Three live copper bars at 400 V lie in slots of an insulating support, and this part closes the slots at the front. The support's face is 10 mm wide and 55 mm high. From its middle, the bars' edges lie flush with it at heights of 0 and ±12 mm, each 2 mm thick. Two steel M4 screws at ±22.5 mm pass through this part and the support into a plate behind. A clear cover, 3 mm thick, lies on the front and is held here by one polyamide M4 screw, 8 mm long, which must not touch a bar. Steel keeps at least 5.5 mm from the bars. A hand on a bar may pull it forward with 100 N. The air reaches 55 °C. The product has five, so 1,000 are made a year, and 10 mm is all the width there is.

The part touches live bars, so it is glass-epoxy laminate, which insulates and stays stiff when warm. A strip 10 mm wide and 6 mm thick is sawn into 55 mm lengths to match the support's face. The holes are drilled in a jig.

Two 4.5 mm holes pass the steel screws, whose shanks stay 7.5 mm from the outer bars.

The cover's screw has its M4 thread cut in the laminate itself, so no metal insert comes near the bars. It sits 6 mm above the middle, halfway between two bars and 3 mm from each. After the 3 mm cover, 5 mm of the screw enters the 6 mm thickness, so it stops short of the bars' plane.

A 100 N pull in the middle of the 45 mm span bends the section at the threaded hole, 6 × 6 mm net, with about 23 MPa. The laminate bears several times that.

The part in CadQuery (millimetres):

```python
"""Support cap."""

import cadquery as cq

CLEAR = {3: 3.4, 4: 4.5, 5: 5.5, 6: 6.6, 12: 13}
SUPPORT_T, SUPPORT_H, SUPPORT_CAP = 10, 55, 6
SUPPORT_SCREW, SHROUD_SCREW = 22.5, 6  # from its middle; the steel screws keep 7.5 from the bars

result = (
    cq.Workplane("XY")
    .rect(SUPPORT_T, SUPPORT_H)
    .pushPoints([(0, -SUPPORT_SCREW), (0, SUPPORT_SCREW)])
    .circle(CLEAR[4] / 2)
    .pushPoints([(0, SHROUD_SCREW)])
    .circle(4 / 2)  # M4
    .extrude(SUPPORT_CAP)
)
```
